- What it does: covers the card next to the mouth of a smart trash can, at three places on the collar's top face, where hands and waste brush past.
- The face is a flat ring, 120.3 mm inside and 135 mm outside radius.
- The places are centred at 155, 221 and 263 degrees, anticlockwise from the right-hand side.
- Post feet and other coverings stand beside them. They leave at least 13 degrees free to either side of each centre.
- Nothing may reach into the mouth, where a platform moves.
- Light rubbing only, in a dry room.
- Yearly need: three, all alike.

Only the margin beside the mouth gets rubbed, so I don't cover the ring's full 14.7 mm. A strip 6 mm wide is enough. It is cut as a flat ring sector, because a straight strip would have to crease to follow the bore.

Its inner edge has the bore's own radius, 120.3 mm, so it ends flush with the card and nothing hangs into the mouth. The outer edge is at 126.3 mm. It spans 24 degrees, about 53 mm along the outer edge, and so keeps a degree clear of its neighbours on the tightest side.

The material is self-adhesive cloth tape, 0.5 mm thick, cut with a knife. One shape serves all three places.

The part in CadQuery (millimetres):

```python
"""Rim tape."""

import cadquery as cq

CARD = 1.2
TAPE = 0.5
COLLAR_R = 135
WALL_R = 121.5
BORE_R = WALL_R - CARD
TOP_TAPE_SPAN = 18
RIM_TAPE_W = 6
RIM_TAPE_SPAN = 24


def curled(r, t, span, z0, z1, middle=0):
    """A strip curled about Z to the outside radius r, over span degrees."""
    return (
        cq.Workplane("XZ")
        .moveTo(r - t, z0)
        .rect(t, z1 - z0, centered=False)
        .revolve(span, (0, 0, 0), (0, 1, 0))
        .rotate((0, 0, 0), (0, 0, 1), middle - span / 2)
    )


SECTORS = {
    "top tape": (COLLAR_R, COLLAR_R - BORE_R, TOP_TAPE_SPAN, TAPE),
    "rim tape": (BORE_R + RIM_TAPE_W, RIM_TAPE_W, RIM_TAPE_SPAN, TAPE)}


def sector(r, width, span, t):
    return curled(r, width, span, 0, t)


result = sector(*SECTORS["rim tape"])
```
